A ball-catching net hangs on a flat plate in front of a column. Two of these parts, one on each side, join that plate to the column's neck. Datum: the column's axis, at mid-height of the screws.

- Neck: a flat face 36 mm to the side of the axis, with M5 threads level with the axis, 14 mm above and below the datum.
- Net plate: its rear face is 83 mm ahead of the axis. It has M5 clearance holes 20 mm to the same side, 14 mm above and below the datum.
- The net plate's screws go in from the front, and nobody can reach behind to hold a nut.
- The same part must fit left and right.
- Load: when someone walks into the net, 500 N forward or backward, shared by the two front screws.
- Indoor use.
- 4,000 a year.

Two faces at right angles make this an angle: 3 mm S355 steel, laser-cut, bent once and powder coated. The long leg lies on the neck's flat; the short one turns inward behind the net plate, its front face 83 mm ahead of the axis. Self-clinching M5 nuts go into the short leg after coating, so the front screws need no spanner behind.

All holes sit 14 mm either side of the middle, so the part turned over fits the other side.

The front screws pull 17.5 mm to the side of the long leg's middle: 500 x 17.5 = 8.75 N m. On the full 44 x 3 mm section that is 133 MPa. At the neck screws the two 5.5 mm holes leave 33 mm of width and the stress is 177 MPa, half of S355's yield. Mild steel would keep a margin of only 1.3 there.

CAD program (CadQuery, mm):

```python
"""Net stay. An angle from the neck's flat to the net's hub; its origin is on the column's axis."""

import cadquery as cq

THICK = 3
CLEAR = {3: 3.4, 4: 4.5, 5: 5.5, 6: 6.6}  # ISO 273 clearance holes
CLINCH = {3: (4.2, 6.3, 1.5), 4: (5.4, 7.9, 2), 5: (6.4, 8.7, 2), 6: (8.7, 11, 4)}  # self-clinching nuts: hole, body, height
NECK_AF = 72
NECK_SCREWS = (-52, -80)
TUBE_D = 16
FRAME_Y = 95
HUB_Y = FRAME_Y - TUBE_D / 2
STAY_Z, STAY_H, HUB_BOLT_X, HUB_T = sum(NECK_SCREWS) / 2, 44, 20, 4

end, rows = HUB_Y - HUB_T - 2 * THICK, [z - STAY_Z for z in NECK_SCREWS]
inner = NECK_AF / 2

stay = (
    cq.Workplane("XY")
    .moveTo(inner, -12)
    .lineTo(inner + THICK, -12)
    .lineTo(inner + THICK, end)
    .tangentArcPoint((inner - THICK, end + 2 * THICK), relative=False)
    .lineTo(8, end + 2 * THICK)
    .lineTo(8, end + THICK)
    .lineTo(inner - THICK, end + THICK)
    .tangentArcPoint((inner, end), relative=False)
    .close()
    .extrude(STAY_H / 2, both=True)
    .edges("|X and <Y")
    .fillet(8)
    .edges("|Y and <X")
    .fillet(4)
)

neck_holes = (
    cq.Workplane("YZ")
    .pushPoints([(0, z) for z in rows])
    .circle(CLEAR[5] / 2)
    .extrude(NECK_AF)
)
hub_holes = (
    cq.Workplane("XZ", origin=(0, HUB_Y, 0))
    .pushPoints([(HUB_BOLT_X, z) for z in rows])
    .circle(CLINCH[5][0] / 2)
    .extrude(10)
)

result = stay.cut(neck_holes).cut(hub_holes)
```
